Sixteen parallel zither strings end their sounding length on this bridge, which crosses them at 32.5°. Sizes run from its front bottom edge, on the soundboard, starting at the corner with a shorter bridge.
- The strings bear on a loose 2 mm metal rod, 3 mm behind the front edge, with its top 9.6 mm above the soundboard.
- They cross the rod every 15.1 mm, from 7.6 to 233.7 mm along.
- Behind the rod they drop towards their tuning pins. A 2 x 10 mm steel pin beside each string, 8.5 mm behind the front, sets the spacing, with its top leaning 12° towards the head of the instrument.
- Each string pushes its pin sideways with up to 26 N.
- The two bridges meet at 122.5° in plan.
- Glued to a plywood soundboard, indoors.
- 3,000 a year.

Maple is hard enough to hold driven pins and passes the vibration on to the soundboard. The whole bridge is one section, so it is profiled as a strip, grooved, mitred and drilled.

The strip is 16 mm wide and 8.5 mm high. A round groove 0.9 mm deep holds the rod, which stands 1.1 mm proud, so the strings touch metal and not wood. They press the rod into place; it needs no glue.

From 7 mm behind the front the top slopes down to a 4 mm heel, out of the way of the falling strings. The guide pins stand in that slope. Their 1.8 mm holes grip the 2 mm pins for about 4.3 mm and leave 3 mm of wood underneath.

The front is 237 mm long, just past the last string. The end at the corner is cut 28.75° off square, half the change of direction, so both bridges share one mitre. The bridge is glued on by a template and lacquered with the box.

The part in CadQuery (millimetres):

```python
"""Long bridge."""

import cadquery as cq
from math import cos, radians, tan

TAIL_W = 230
DIAGONAL = 32.5
NOTES = "G C F G A B C D E F G A Bb B C D E F G A Bb B C".split()
CORES = [0.55] * 2 + [0.5] * 3 + [0.45] * 3  # music wire of the eight wound strings, gauges
GAUGES = CORES + [0.55] * 4 + [0.5] * 4 + [0.45] * 2 + [0.4] * 5
STRING_PITCH = 8.1
STRING_Z = 9.6
BRIDGE_W, BRIDGE_H, BRIDGE_FLAT, BRIDGE_HEEL = 16, 8.5, 7, 4
KNEE = (47, 76)
DIAGONAL_L = 237
HEAD_ROD_D = 2
HEAD_ROD_BACK = 3
LEAN = 12  # tuning and guide pins lean away from the pull
HEAD_PINS = 7
GUIDE_D = 2
GUIDE_SUNK = 5
GUIDE_BACK = 8.5
DRIVE_FIT = 0.2
MID = TAIL_W / 2
RISE, MITRE = tan(radians(DIAGONAL)), (90 - DIAGONAL) / 2
STRING_YS = [MID + (i - (len(NOTES) - 1) / 2) * STRING_PITCH for i in range(len(NOTES))]
BRIDGE_SECTION = [(0, 0), (BRIDGE_W, 0), (BRIDGE_W, BRIDGE_HEEL), (BRIDGE_FLAT, BRIDGE_H), (0, BRIDGE_H)]


def across(y, y0, inset):
    """x at y on the line that runs inset inside the diagonal through (0, y0)."""
    return (y - y0 + inset / cos(radians(DIAGONAL))) / RISE


def behind_bridge(y, back):
    """x at y on the line that runs back behind the front of the head bridge."""
    return max(KNEE[0] - back, KNEE[0] + across(y, KNEE[1], -back))


LONG_LEG = cq.Location((*KNEE, 0), (0, 0, 1), DIAGONAL)
GUIDES = [cq.Location((behind_bridge(y, GUIDE_BACK), y, BRIDGE_H), (0, 1, 0), -LEAN)
          for y in (y + (GUIDE_D + d) / 2 for y, d in zip(STRING_YS, GAUGES))]


def drill(d, depth):
    """A drilled hole with its 118 degree point, from 2 above the face."""
    return (
        cq.Workplane("XZ")
        .polyline([(0, 2), (0, -depth - d / 2 / tan(radians(59))), (d / 2, -depth), (d / 2, 2)])
        .close()
        .revolve(360, (0, 0, 0), (0, 1, 0))
    )


length = DIAGONAL_L
leg = LONG_LEG
guides = GUIDES[HEAD_PINS:]

spare = BRIDGE_W * tan(radians(MITRE))
bridge = (
    cq.Workplane("YZ")
    .workplane(offset=-spare)
    .polyline(BRIDGE_SECTION)
    .close()
    .extrude(length + spare)
)
rod = (
    cq.Workplane("YZ")
    .workplane(offset=-spare - 1)
    .center(HEAD_ROD_BACK, STRING_Z - HEAD_ROD_D / 2)
    .circle(HEAD_ROD_D / 2)
    .extrude(length + spare + 2)
)
mitre = (
    cq.Workplane("XY")
    .polyline([(0, 0), (-spare, BRIDGE_W), (-spare, 0)])
    .close()
    .extrude(BRIDGE_H)
)
bridge = bridge.cut(rod).cut(mitre)

hole = drill(GUIDE_D - DRIVE_FIT, GUIDE_SUNK).val()
for place in guides:
    bridge = bridge.cut(cq.Workplane(obj=hole.moved(leg.inverse * place)))

result = bridge
```
